Eleven of these stand in a row at 1.7 mm pitch in each pole of a 25 kA circuit breaker, where they draw in an arc, split it and cool it. Two insulating cheeks hold them, with inner faces at x 2.4 and 24.6 mm from the pole's left face. Each cheek is 0.8 mm thick and has a slot 0.8 mm wide and 8 mm high for every plate, centred on the cheek's 17 mm height. Arcs come from above at two places, x 17.5 for the main contact and x 5.3 for a smaller one. The stack must hold together while it is handled. Nearly 2 million are needed a year.

An arc only enters the stack if something pulls it in, so the plate has to be magnetic: 0.8 mm mild steel, nickel plated against rust. At 1.7 mm pitch this leaves 0.9 mm between plates for each part of the arc.

The body is 22.2 by 17 mm. Under each contact a V notch, about 8 mm deep after its root is rounded, leaves steel on both sides of the arc, and the field draws the arc toward the root. Before its corners are rounded, the main notch is 9 mm wide at the top and the smaller one 4.4 mm. The small notch is centred at x 6, 0.7 mm inward of its contact, so that a 1.4 mm leg remains at the edge.

The plate is held by two separate tabs, each reaching 0.8 mm out from one side of the body, so that both notches are open to their rounded roots. A single 8.08 mm high strip right across the body would form the same tabs, but it would fill both notches to 4.5 mm below the top edge, where they would end in flat floors, at least 3.5 mm short of their depth.

Tabs 8.08 mm high press into the 8 mm slots and end flush with the cheeks, so no other fastening is needed. At this volume the plate is blanked in one flat piece, with the corners of its body rounded for the die.

The part in build123d (millimetres):

```python
"""Arc plate."""

from build123d import *

PITCH = 27
WALL = 1.5
PLAY = 0.1
FAR = PITCH - WALL
MAIN_X = 17.5
BYPASS_X = 5.3
CHAMBER_X = (WALL + PLAY, FAR - PLAY)
PLATE_T = 0.8
PLATE_Z = (21.8, 38.8)
PLATE_TAB = 8
CHEEK_T = 0.8


def poly(*corners, mode=Mode.ADD):
    """A polygon; a third number rounds its corner."""
    face = Face(Wire.make_polygon([c[:2] for c in corners]))
    for a, b, radius in (c for c in corners if len(c) == 3):
        face = face.fillet_2d(radius, [face.vertices().sort_by_distance((a, b, 0))[0]])
    add(face if face.normal_at().Z > 0 else -face, mode=mode)


left, right, (low, top) = CHAMBER_X[0] + CHEEK_T, CHAMBER_X[1] - CHEEK_T, PLATE_Z
with BuildPart() as plate:
    with BuildSketch(Plane.XZ):  # (x, z)
        poly((left, low, 0.5), (right, low, 0.5), (right, top, 0.5),
             *[corner for x, half in ((MAIN_X, 4.5), (BYPASS_X + 0.7, 2.2))  # a notch under each contact
               for corner in ((x + half, top, 0.5), (x, top - 10, half / 4), (x - half, top, 0.5))], (left, top, 0.5))
        with Locations(*[(x, sum(PLATE_Z) / 2) for x in (left, right)]):  # a tab on each side, rooted in the body clear of the notches
            Rectangle(2 * CHEEK_T, PLATE_TAB + 0.08)
    extrude(amount=PLATE_T / 2, both=True)

result = plate.part
```
